Needed: 500 a year, for the rear casters of a warehouse robot, one on each side. The part joins a swivel caster to the end of a suspension arm. Datum: the caster's swivel axis at its top face, mm.
- Caster flange: 132 × 76, 8 thick, with 9 mm holes at (±57, ±25). It must come off from below with the arm in place.
- The arm is an upright steel plate, 20 thick, its faces at x = 83.5 and 103.5. Its top edge is level with the caster's top face and runs from y = −107 to 25 on the right arm, and from −25 to 107 on the left one.
- Load: 2.1 kN upward, at up to 22 from the swivel axis in any direction.
- Dry floor, some dust.

A caster beside its arm loads the joint in bending, so the thickness comes from the weld line. With the wheel turned inward, the lever is 83.5 + 22 = 105.5 mm. Over the 67 mm of arm that lies under the plate, 12 mm gives 2,100 × 105.5 / (67 × 12² / 6) = 138 MPa, about three fifths of S235's yield.

The plate lies on the arm's edge and runs 10 past its outer face, so there is a ledge for a fillet weld on both sides. It measures 182.5 × 84 with 14 mm corners. It is symmetrical about x, so the same laser-cut piece serves both hands.

The four holes are tapped M8 right through, after welding. An M8 × 20 screw put in from below passes the 8 mm flange and fills all 12 mm of thread, so no nut has to be reached from above.

The part in build123d (millimetres):

```python
"""Caster plate."""

import math
from build123d import *

SIDES = (-1, 1)
CASTER_X = 145.5
CASTER_BOLTS = (114, 50)
ROCKER_X = 239
ARM_T = 20
DECK_T = 12


def quarters(points):
    return [(s * x, e * y) for x, y in points for e in SIDES for s in SIDES]


def grid(across, along, at=(0, 0)):
    return [(at[0] + x, at[1] + y) for x, y in quarters([(across / 2, along / 2)])]


def rounded_polygon(points):
    """A face through corners (x, y) or (x, y, radius)."""
    edges, ends = [], []
    for before, here, after in zip(points[-1:] + points[:-1], points, points[1:] + points[:1]):
        p = Vector(here[:2])
        if len(here) < 3 or not here[2]:
            ends.append((p, p))
            continue
        a, b = (Vector(before[:2]) - p).normalized(), (Vector(after[:2]) - p).normalized()
        half = math.radians(a.get_angle(b)) / 2
        reach = here[2] / math.tan(half)
        ends.append((p + a * reach, p + b * reach))
        edges.append(Edge.make_three_point_arc(ends[-1][0], p + (a + b).normalized() * here[2] * (1 / math.sin(half) - 1), ends[-1][1]))
    edges += [Edge.make_line(a[1], b[0]) for a, b in zip(ends, ends[1:] + ends[:1]) if (a[1] - b[0]).length > 1e-6]
    face = Face(Wire(edges))
    return face if face.normal_at().Z > 0 else -face


def flat(outline, thickness, holes=(), windows=()):
    """A plate on z = 0; holes as (diameter, places)."""
    with BuildPart() as plate:
        with BuildSketch():
            add(outline)
            for d, places in holes:
                with Locations(list(places)):
                    Circle(d / 2, mode=Mode.SUBTRACT)
            for window in windows:
                add(window, mode=Mode.SUBTRACT)
        extrude(amount=thickness, dir=(0, 0, 1))
    return plate.part


def oblong(x0, y0, x1, y1, r):
    return rounded_polygon([(x0, y0, r), (x1, y0, r), (x1, y1, r), (x0, y1, r)])


CASTER_SCREWS = grid(*CASTER_BOLTS)
DECK_HALF = (CASTER_BOLTS[0] / 2 + 12, 42)

x, y = DECK_HALF

result = flat(oblong(-x, -y, ROCKER_X + ARM_T - CASTER_X, y, 14), DECK_T, [(8, CASTER_SCREWS)])
```
